A transformer tank needs a flat seat along each long side of its lid, 1,154 mm long, for a bolted lid that 28 kPa lifts over an opening of 1,064 × 522 mm. Measured outward from the opening's edge, the seat carries a rubber gasket from 0 to 24 mm, ten of the lid's 28 M10 studs at 30 mm and 125 mm pitch, and a gasket stop from 37 to 43 mm; at the front the 3 mm tank wall ends under the first 3 mm and a rain cover leaves 66 mm of room, while at the rear a tall panel rises at 45 mm. The seat is exposed to hot oil inside and damp air outside, and 600 are needed a year.

Gasket, studs and stop lie side by side, and that sets the width: 43 mm to the stop's outer edge, so a 45 mm bar. This also just reaches the rear panel, and one part serves front and rear.

The bar is 45 × 10 mm S235 flat, sawn to 1,154 mm and welded to the tank. It has no holes: the studs are welded on top, so no thread can leak.

Pressure lifts the lid with 0.028 × 1,064 × 522 = 15.6 kN, or 0.56 kN a stud. At the front that pull acts about 28 mm outside the wall and bends a 125 mm length of bar at 560 × 28 / 2,083 = 8 MPa. The low figure leaves the 10 mm thickness to keep the seat flat between studs while the gasket is squeezed.

The model, in build123d:

```python
"""Long rim bar."""

from functools import cache
from build123d import *

TANK_X = 535
TANK_T = 3
RIM_W = 45
RIM_T = 10
RIM_X = TANK_X - TANK_T + RIM_W
ON_FACE = (Align.CENTER, Align.CENTER, Align.MIN)


def circles(d, points, plane=Plane.XY):
    with BuildSketch(plane) as pattern:
        with Locations(*points):
            Circle(d / 2)
    return pattern.sketch


def drill(d, points, plane=Plane.XY, reach=2000):
    """Holes square to the plane, which reach so far to each side of it."""
    extrude(circles(d, points, plane), reach, both=True, mode=Mode.SUBTRACT)


def plate(length, width, t, *holes, r=0):
    """A flat piece on z = 0; each of holes is a diameter and its places."""
    with BuildPart() as part:
        Box(length, width, t, align=ON_FACE)
        if r:
            fillet(part.edges().filter_by(Axis.Z), r)
        for d, points in holes:
            drill(d, points)
    return part.part


@cache
def make_long_rim_bar():
    return plate(2 * RIM_X, RIM_W, RIM_T)


result = make_long_rim_bar()
```
